A quadcopter's motor needs a shaft that carries its turning bell and centres the propeller, 80,000 times a year. Heights are from the motor's foot: ball bearings of 1.5 mm bore, up to 0.008 mm under size, fill 0 to 2 mm and 4.3 to 6.3 mm, with a 0.2 mm washer outside each; the bell's hub has a 2.0 mm reamed bore from 7.0 to 9.0 mm; and above it the propeller has a 1.5 mm bore 3.8 mm deep. An E-clip 0.3 mm thick, of the 1.2 mm size, holds the shaft from below, where 2 mm of depth is free. It turns at up to 40,000 rpm under an upward pull of 1.2 N, and end play should be about 0.1 mm.

The bell must sit at a fixed height without anything being pressed through the balls. So the shaft has a flange, 2.6 mm across and 0.5 mm thick, which fills the space between the upper washer and the hub. The hub is pressed down to it on a 2.02 mm seat.

Below, the journal is 1.49 mm and slides through even the tightest bearing. A groove 0.4 mm wide takes the 0.3 mm clip, and the difference is the 0.1 mm of end play. The groove's 1.24 mm core carries 1.2 N at 1 MPa. Above the seat a 1.5 mm pilot centres the propeller and ends 0.2 mm short of the bottom of its bore.

Heading forms both ends and upsets the flange with hardly any waste, which suits 80,000 a year. The groove is rolled. Stainless 420 is then hardened to 50 HRC and ground in one plunge, so that journal, seat and pilot run true.

CAD program (CadQuery, mm):

```python
"""Shaft."""

import cadquery as cq

TUBE_TOP = 6.3
SHAFT_D = 1.5
JOURNAL_D = SHAFT_D - 0.01  # h6; it slides through the bearings, whose bores lie up to 0.008 under size
LEAD_IN = 0.1
BELL_TOP = 9.0
WASHER_T = 0.2
FLANGE_D = 2.6
FLANGE_H = 0.5
CAP_BORE = 2
FLANGE_Z = TUBE_TOP + WASHER_T
CAP_FLOOR = FLANGE_Z + FLANGE_H
GROOVE_D = 1.24
GROOVE_W = 0.4
SHAFT_FROM, SHAFT_TO, SHAFT_CHAMFER, SHAFT_PRESS = -1.6, 12.6, 0.15, 0.02  # H7/s6; flange and groove alone set the end play, 0.1


def turned(profile):
    """A sketch of (radius, height) points in the XZ plane, to revolve about Z."""
    return cq.Workplane("XZ").polyline(profile).close()


def shaft_section(stock=0):
    """(radius, height) from end to end, with that much left for grinding: journal, flange, seat for the cap, and the propeller's pilot."""
    journal, seat, flange, c = JOURNAL_D / 2 + stock, (CAP_BORE + SHAFT_PRESS) / 2 + stock, FLANGE_D / 2, SHAFT_CHAMFER
    pilot, shoulder = SHAFT_D / 2 + stock, BELL_TOP - LEAD_IN
    return [(0, SHAFT_FROM), (journal - c, SHAFT_FROM), (journal, SHAFT_FROM + c), (journal, FLANGE_Z - stock), (flange, FLANGE_Z - stock), (flange, CAP_FLOOR + stock),
            (seat, CAP_FLOOR + stock), (seat, shoulder - seat + pilot), (pilot, shoulder), (pilot, SHAFT_TO - c), (pilot - c, SHAFT_TO), (0, SHAFT_TO)]


section = turned(shaft_section())
shaft = section.revolve(360, (0, 0, 0), (0, 1, 0))
groove = (
    cq.Workplane("XY")
    .workplane(offset=-WASHER_T)
    .circle(SHAFT_D)
    .circle(GROOVE_D / 2)
    .extrude(-GROOVE_W)
)

result = shaft.cut(groove)
```
